Four feet fix a welded steel oil tank to its base frame. Each joins the tank's long wall, low down, to one M8 bolt with washer and nut in the frame.

Heights count from the tank's bottom edge, which is level with the frame's top; distances count outward from the wall. The bolt's hole in the frame is 26 mm out, and the frame's nearest edge is 42 mm out. Over three of the feet a water jacket begins 65 mm up and juts out 22 mm, so the bolt is turned with an open spanner.

The complete pump weighs 137 kg. If it rocks, two feet carry everything, 672 N each. Allow the same pull at the bolt, for when the tank is hoisted with the frame hanging from it. At four per pump we need 2,400 a year.

One leg to weld to the wall and one to bolt to the frame: that is a piece of rolled angle. I take 40 x 40 x 5 mm in S235, sawn 38 mm long, with one drilled hole. No bending or fitting is needed.

The 40 mm sole ends 2 mm inside the frame's edge. The upright ends 25 mm under the water jacket, which leaves room to weld its top edge and to swing a spanner.

The 9 mm hole is 26 mm from the wall. A 16 mm washer there keeps 26 - 5 - 8 = 13 mm from the upright.

In the lift, the bolt holds the sole down and bends it at the upright, 21 mm away: 672 x 21 / (38 x 5² / 6) = 89 MPa. The steel yields at 235 MPa.

The model, in CadQuery:

```python
"""Tank foot."""

import cadquery as cq

CLEAR = {4: 4.5, 5: 5.5, 6: 6.6, 8: 9, 10: 11}
FOOT_LEG, FOOT_T, FOOT_L, FOOT_HOLE = 40, 5, 38, 26

foot = (
    cq.Workplane("YZ")
    .polyline([(0, 0), (FOOT_LEG, 0), (FOOT_LEG, FOOT_T), (FOOT_T, FOOT_T), (FOOT_T, FOOT_LEG), (0, FOOT_LEG)])
    .close()
    .extrude(FOOT_L / 2, both=True)
)
foot = foot.cut(cq.Workplane("XY").center(0, FOOT_HOLE).circle(CLEAR[8] / 2).extrude(FOOT_T))

result = foot
```
